- Middle housing of a direct-drive motor. It holds the stator and joins the two end bells that carry the bearings.
- The bells' flat faces stand 114 apart. Each has a spigot of 109.96, 3 long, an outside of 130, and four M5 screws on a circle of 120, which reach 11 into the tube.
- The front bell's screws are turned 45° from the rear bell's.
- Stator: 80 long over its windings, starting 16 behind the front face. Its core, 109.94 across and the middle 60 of that length, is bonded in.
- The bearings must be in line, and the stator concentric with them.
- Peak torque 3.8 N m. An unbalanced rotor pushes sideways with about 550 N at the rear bearing, 18 behind the tube's rear face.
- Winding heat leaves through the wall. Damp air outside.
- Quantity: 300 a year.

Concentricity comes first, so the bore runs straight through at 110 and is cut in one chucking. Both spigots and the stator then sit in the same cylinder, and no shoulder can put them out of line.

The tube is turned from thick-walled 6061-T6, which conducts the winding's heat well. It is 114 long and 130 outside, flush with the bells, and painted outside only.

Strength isn't the limit. 550 N at 132 mm from the front face bends the section with less than 1 MPa. The 10 mm wall is there for the screws: an M5 thread in its middle leaves 2.5 mm on either side.

Each end has four threads, 13 deep, on the 120 circle. The front set is turned by 45° to suit its bell.

The model, in OpenSCAD:

```openscad
// Motor tube. z = 0 is its rear face; the front face is on top, at z = 114.

$fn = 96;

SCREW = 5;
PITCH = 0.8;
CORE = 4.2;  // tap drill
MOTOR_D = 130;
STATOR_D = 110;
BELL_SCREW_R = 60;
MOTOR_TUBE_L = 114;
TAP_DEPTH = 13;
eps = 0.01;

module drill(diameter, depth) {
    translate([0, 0, -eps])
        cylinder(d = diameter, h = depth + eps);
}

// A blind thread, with its core drilled three pitches deeper.
module tap(depth) {
    drill(SCREW, depth);
    drill(CORE, depth + 3 * PITCH);
}

module circle_of(radius, count, start = 0) {
    for (k = [0 : count - 1])
        rotate([0, 0, start + 360 * k / count])
            translate([radius, 0, 0])
                children();
}

difference() {
    cylinder(d = MOTOR_D, h = MOTOR_TUBE_L, $fn = 360);
    translate([0, 0, -eps])
        cylinder(d = STATOR_D, h = MOTOR_TUBE_L + 2 * eps, $fn = 360);

    circle_of(BELL_SCREW_R, 4)
        tap(TAP_DEPTH);

    // front face: turned by 45 degrees to suit its bell
    translate([0, 0, MOTOR_TUBE_L])
        mirror([0, 0, 1])
            circle_of(BELL_SCREW_R, 4, 45)
                tap(TAP_DEPTH);
}
```
